This part spans a 19-inch rack, one unit high, and carries four wire rings that hold patch cords in front of it. Sizes run from the middle of its front face.

1. Rack: face 482.6 mm wide in a 44.45 mm unit; M6 screws at ±232.55 mm across and ±15.875 mm up; 450 mm between the posts behind.
2. Rings sit at ±70.5 and ±211.5 mm across, each on an M6 clinch nut at mid-height (11 mm across, hole 8.75 mm, pressed in from behind).
3. Each ring's back stands upright on the face: 11.8 mm wide up to 6.3 mm from the nut's axis, narrowing to 6 mm at 13.5 mm, then curving forward. It must not swivel.
4. Cords with 14 x 12 mm plugs pass to the rear between rings.
5. Each ring may carry 20 N downward, 79 mm in front. Twist must stay small.
6. Indoors, black; 20,000 a year.

Four loads of 20 N, 79 mm out, twist a low panel that also needs large holes, so I make it a channel. It is 2 mm DC01 steel, soft enough for clinch nuts, stamped in a progressive die at this volume and powder coated black.

Flanges 11 mm deep stiffen the narrow strips above and below three 115 x 30 mm openings. They are 430 mm long, to pass between the posts, and leave flat ears with 10.5 x 7 mm slots. Reliefs 2 mm wide keep the flange ends from tearing.

To stop a ring swivelling, two lugs are lanced forward from one window above each nut. They stand 6.6 mm apart, 0.3 mm clear of the wire on each side. The window starts at 13.5 mm, where the ring's back has narrowed, and ends at 16.8 mm, one thickness short of the flange's bend. The outer windows run into the upper reliefs, which avoids a thin neck.

The model, in FreeCAD:

```python
"""Panel. Origin: the middle of the front face. Flanges point to +y, lugs to -y."""

import FreeCAD as App
import Part
from FreeCAD import Vector
from math import pi, sqrt

WIDTH = 482.6
HEIGHT = 44.45 - 0.8
SLOT_ACROSS, SLOT_UP = 465.1, 31.75
SLOT_L, SLOT_W = 10.5, 7
SHEET = 2  # keeps loaded rings from twisting the channel
BEND_R, BEND_K = 1, 0.38
BEND_OUT = BEND_R + SHEET
FLANGE_L, FLANGE_D, FLANGE_R = 430, 11, 1.5  # the lower flange repeats the upper
RINGS, RING_PITCH = 4, 141
OPENING_L, OPENING_H = 115, 30
LUG_GAP, LUG_R = 6.6, 1.5  # a wider radius than the flanges', since these bends lie along the grain
LUG_LOW, LUG_HIGH = 13.5, 16.8
LUG_OUT = LUG_R + SHEET
LUG_ROOT = LUG_GAP / 2 + LUG_OUT
LUG_BEND_L = pi / 2 * (LUG_R + BEND_K * SHEET)
LUG_H = LUG_R + LUG_ROOT - LUG_BEND_L  # each lug takes half of the window's metal
RELIEF_W, RELIEF_D = SHEET, HEIGHT / 2 - LUG_HIGH
RELIEF_X = (FLANGE_L + RELIEF_W) / 2
NUT_HOLE = 8.75
RING_X = [(i - (RINGS - 1) / 2) * RING_PITCH for i in range(RINGS)]
OPENING_X = [x + RING_PITCH / 2 for x in RING_X[:-1]]


def edges_at(shape, direction, y):
    return [
        e
        for e in shape.Edges
        if all(abs(v.Y - y) < 1e-5 for v in e.Vertexes)
        and abs(e.tangentAt(e.FirstParameter).dot(direction)) > 0.999
    ]


def slot(length, width):
    r = width / 2
    c = (length - width) / 2
    outline = [
        Part.LineSegment(Vector(-c, 0, -r), Vector(c, 0, -r)),
        Part.Arc(Vector(c, 0, -r), Vector(c + r, 0, 0), Vector(c, 0, r)),
        Part.LineSegment(Vector(c, 0, r), Vector(-c, 0, r)),
        Part.Arc(Vector(-c, 0, r), Vector(-c - r, 0, 0), Vector(-c, 0, -r)),
    ]
    wire = Part.Wire([g.toShape() for g in outline])
    return Part.Face(wire).extrude(Vector(0, SHEET, 0))


# Channel: the face and both flanges
along_x, along_z = Vector(1, 0, 0), Vector(0, 0, 1)
inside = Part.makeBox(
    FLANGE_L, FLANGE_D, HEIGHT - 2 * SHEET,
    Vector(-FLANGE_L / 2, SHEET, -HEIGHT / 2 + SHEET),
)
inside = inside.makeFillet(BEND_R, edges_at(inside, along_x, SHEET))
panel = Part.makeBox(
    FLANGE_L, FLANGE_D, HEIGHT, Vector(-FLANGE_L / 2, 0, -HEIGHT / 2)
)
panel = panel.makeFillet(BEND_OUT, edges_at(panel, along_x, 0))
panel = panel.cut(inside)
panel = panel.makeFillet(FLANGE_R, edges_at(panel, along_z, FLANGE_D))

# Ears
ear_l = (WIDTH - FLANGE_L) / 2
ears = [
    Part.makeBox(ear_l, SHEET, HEIGHT, Vector(x, 0, -HEIGHT / 2))
    for x in (-WIDTH / 2, FLANGE_L / 2)
]
panel = panel.fuse(ears).removeSplitter()

# Rack slots, cable openings, nut holes, the windows that the lugs leave, and bend reliefs
cuts = []
for x in (-SLOT_ACROSS / 2, SLOT_ACROSS / 2):
    for z in (-SLOT_UP / 2, SLOT_UP / 2):
        cuts.append(slot(SLOT_L, SLOT_W).translated(Vector(x, 0, z)))
for x in OPENING_X:
    cuts.append(slot(OPENING_L, OPENING_H).translated(Vector(x, 0, 0)))
for x in RING_X:
    cuts.append(
        Part.makeCylinder(NUT_HOLE / 2, SHEET, Vector(x, 0, 0), Vector(0, 1, 0))
    )
    cuts.append(
        Part.makeBox(
            2 * LUG_ROOT, SHEET, LUG_HIGH - LUG_LOW,
            Vector(x - LUG_ROOT, 0, LUG_LOW),
        )
    )
lower_relief = slot(2 * RELIEF_D, RELIEF_W).rotated(Vector(0, 0, 0), Vector(0, 1, 0), 90)
for x in (-RELIEF_X, RELIEF_X):
    cuts.append(
        Part.makeBox(
            RELIEF_W, SHEET, 2 * RELIEF_D,
            Vector(x - RELIEF_W / 2, 0, HEIGHT / 2 - RELIEF_D),
        )
    )
    cuts.append(lower_relief.translated(Vector(x, 0, -HEIGHT / 2)))
for tool in cuts:
    panel = panel.cut(tool)

# Lugs
diagonal = sqrt(0.5)
p1 = Vector(LUG_GAP / 2, -LUG_H, LUG_LOW)
p2 = Vector(LUG_GAP / 2, -LUG_R, LUG_LOW)
p3 = Vector(LUG_ROOT, SHEET, LUG_LOW)
p4 = Vector(LUG_ROOT, 0, LUG_LOW)
p5 = Vector(LUG_GAP / 2 + SHEET, -LUG_R, LUG_LOW)
p6 = Vector(LUG_GAP / 2 + SHEET, -LUG_H, LUG_LOW)
outer_mid = Vector(LUG_ROOT - LUG_OUT * diagonal, -LUG_R + LUG_OUT * diagonal, LUG_LOW)
inner_mid = Vector(LUG_ROOT - LUG_R * diagonal, -LUG_R + LUG_R * diagonal, LUG_LOW)
profile = [
    Part.LineSegment(p1, p2),
    Part.Arc(p2, outer_mid, p3),
    Part.LineSegment(p3, p4),
    Part.Arc(p4, inner_mid, p5),
    Part.LineSegment(p5, p6),
    Part.LineSegment(p6, p1),
]
lug = Part.Face(Part.Wire([g.toShape() for g in profile])).extrude(
    Vector(0, 0, LUG_HIGH - LUG_LOW)
)
lug_pair = [lug, lug.mirror(Vector(0, 0, 0), Vector(1, 0, 0))]
panel = panel.fuse([s.translated(Vector(x, 0, 0)) for x in RING_X for s in lug_pair])

result = panel.removeSplitter()
Part.show(result)
```
